- Carries the operator's controls at the back of a self-driving floor scrubber, over an opening in its plastic console.
- Datum: the middle of four M6 inserts at ±98 mm across and ±62.5 mm up. From one console to the next their distances differ by 0.8 % each way.
- Opening: ±78 across, from 57.5 below to 66.5 above datum.
- To be fitted: a snap-in display with a body of 110 x 60 and a bezel of 122 x 72, for panels up to 3 mm thick; an emergency stop, a start button and a key switch, each for a 22 mm hole, with 30 mm collars.
- Room: a flat field 240 wide; a 30 mm grommet sits 99.5 above datum.
- Load: a 300 N blow on the emergency stop.
- Splashing water, hired-out use. 150 a year.

A flat plate, 224 x 152 mm, covers the opening and the inserts and stays below the grommet. Steel of 3 mm is the most that the display's catches allow, and the blow on the stop makes use of it.

The display's 110.5 x 60.5 cut-out sits in the upper half, where it is easiest to read. At 110 x 60 it would be no larger than the display's body, which might then not go in. The bezel still covers its edge by 5.75 mm all round. The three 22.3 mm holes lie in a row beneath, 55 mm apart, which leaves 25 mm between collars for a gloved hand. The stop is at one end of the row, 43 mm from the line of two screws. Taking the plate as a beam between the screws, 300 N gives 10 N m there. With cut-out and hole taken off, the stress is about 97 MPa.

The inserts wander, so the screw holes are slots, 7 mm wide and 2 mm longer than that. All four point to the middle and so still centre the panel. Everything is cut by laser in one pass, with no bends.

CAD program (build123d, mm):

```python
"""Control panel, drawn flat with y up. The brief's datum lies at x = 0, y = 1097.5; the face at z = 3 lies on the console."""

import math
from build123d import *

SIDES = (-1, 1)


def box(u0, u1, v0, v1, radius=0):
    return [(u0, v0, radius), (u1, v0, radius), (u1, v1, radius), (u0, v1, radius)]


SHEET = 3
PANEL_SCREWS = [(s * 98, z) for s in SIDES for z in (1035, 1160)]
PANEL_PARTS = {"display": (0, 1126), "stop": (-55, 1064), "start": (0, 1064), "key": (55, 1064)}  # x, y
SCATTER = 0.008  # from one rotomoulding to the next, the inserts' distances differ by so much each way
SLOT_W = {6: 7, 8: 9}
SUB = Mode.SUBTRACT
X, Y, Z = Vector(1, 0, 0), Vector(0, 1, 0), Vector(0, 0, 1)
TOP = Plane.XY
FRONT = Plane.XZ


def rounded(points, inset=0):
    """A face through the corners (u, v, radius), listed anticlockwise, and set in by inset."""
    arcs = []
    for a, b, c in zip(points[-1:] + points[:-1], points, points[1:] + points[:1]):
        p = Vector(*b[:2])
        u, v = (p - Vector(*a[:2])).normalized(), (Vector(*c[:2]) - p).normalized()
        turn = math.atan2(u.cross(v).Z, u.dot(v))
        p += Z.cross(u + v) * (inset / (1 + u.dot(v)))
        radius = max(b[2] - math.copysign(1, turn) * inset, 0) if len(b) > 2 and b[2] else 0
        reach = radius * math.tan(abs(turn) / 2)
        arcs.append((p - u * reach, u, p + v * reach))
    edges = []
    for (a, u, b), (c, _, _) in zip(arcs, arcs[1:] + arcs[:1]):
        if (b - a).length > 1e-6:
            edges.append(Edge.make_tangent_arc(a, u, b))
        if (c - b).length > 1e-6:
            edges.append(Edge.make_line(b, c))
    return Face(Wire(edges))


def pad(points, plane, a, b, mode=Mode.ADD, inset=0):
    """Extrudes an outline from a to b: on TOP (x, y) along z, on FRONT (x, z) along y."""
    way = Y if plane is FRONT else plane.z_dir
    return extrude(Pos(way * a) * (plane * rounded(points, inset)), b - a, dir=way, mode=mode)


def at(point, way=Z, x_dir=None):
    """A place whose z axis points along way."""
    way = Vector(way).normalized()
    return Plane(Vector(point), x_dir=x_dir or (X if abs(way.X) < 1e-6 else Z.cross(way)), z_dir=way).location


def spots(points, z, way=Z):
    return [at((x, y, z), way) for x, y in points]


def rod(d, length, places, mode=Mode.ADD):
    """Cylinders that rise from each place."""
    with Locations(*places):
        Cylinder(d / 2, length, align=(Align.CENTER, Align.CENTER, Align.MIN), mode=mode)


def holes(d, depth, places, above=1):
    """Holes that go down from each place."""
    rod(d, depth + above, [p * Pos(0, 0, -depth) for p in places], SUB)


def oblong(width, play):
    """A round-ended face, longer than wide by play each way along y."""
    return rounded(box(-width / 2, width / 2, -width / 2 - play, width / 2 + play, width / 2))


def slot_faces(thread, places, fixed=None):
    """For the screws into one rotomoulding. All slots point to a fixed screw, or else to their middle, and so locate the piece however the moulding has shrunk."""
    middle = Pos(sum((p.position for p in places), Vector()) / len(places)) if fixed is None else fixed
    faces = []
    for place in places:
        way = (place.inverse() * middle).position
        play = math.ceil(2 * SCATTER * way.length) / 2
        faces.append(place * Rot(0, 0, math.degrees(math.atan2(-way.X, way.Y))) * oblong(SLOT_W[thread], play))
    return faces


def slots(thread, depth, places, fixed=None):
    """Slots that go down from each place."""
    for face in slot_faces(thread, places, fixed):
        extrude(face, -depth, mode=SUB)


def flat(outline, t, *bores):
    """A flat plate with holes, given as (diameter, points)."""
    with BuildPart() as p:
        pad(outline, TOP, 0, t)
        for d, points in bores:
            holes(d, t, spots(points, t))
    return p.part


with BuildPart() as p:
    add(flat(box(-112, 112, 1022, 1174, 10), SHEET, (22.3, [PANEL_PARTS[k] for k in ("stop", "start", "key")])))
    slots(6, SHEET, spots(PANEL_SCREWS, SHEET))
    z = PANEL_PARTS["display"][1]
    pad(box(-55, 55, z - 30, z + 30, 2), TOP, 0, SHEET, SUB, -0.25)  # the display's body, with play all round

result = p.part
```
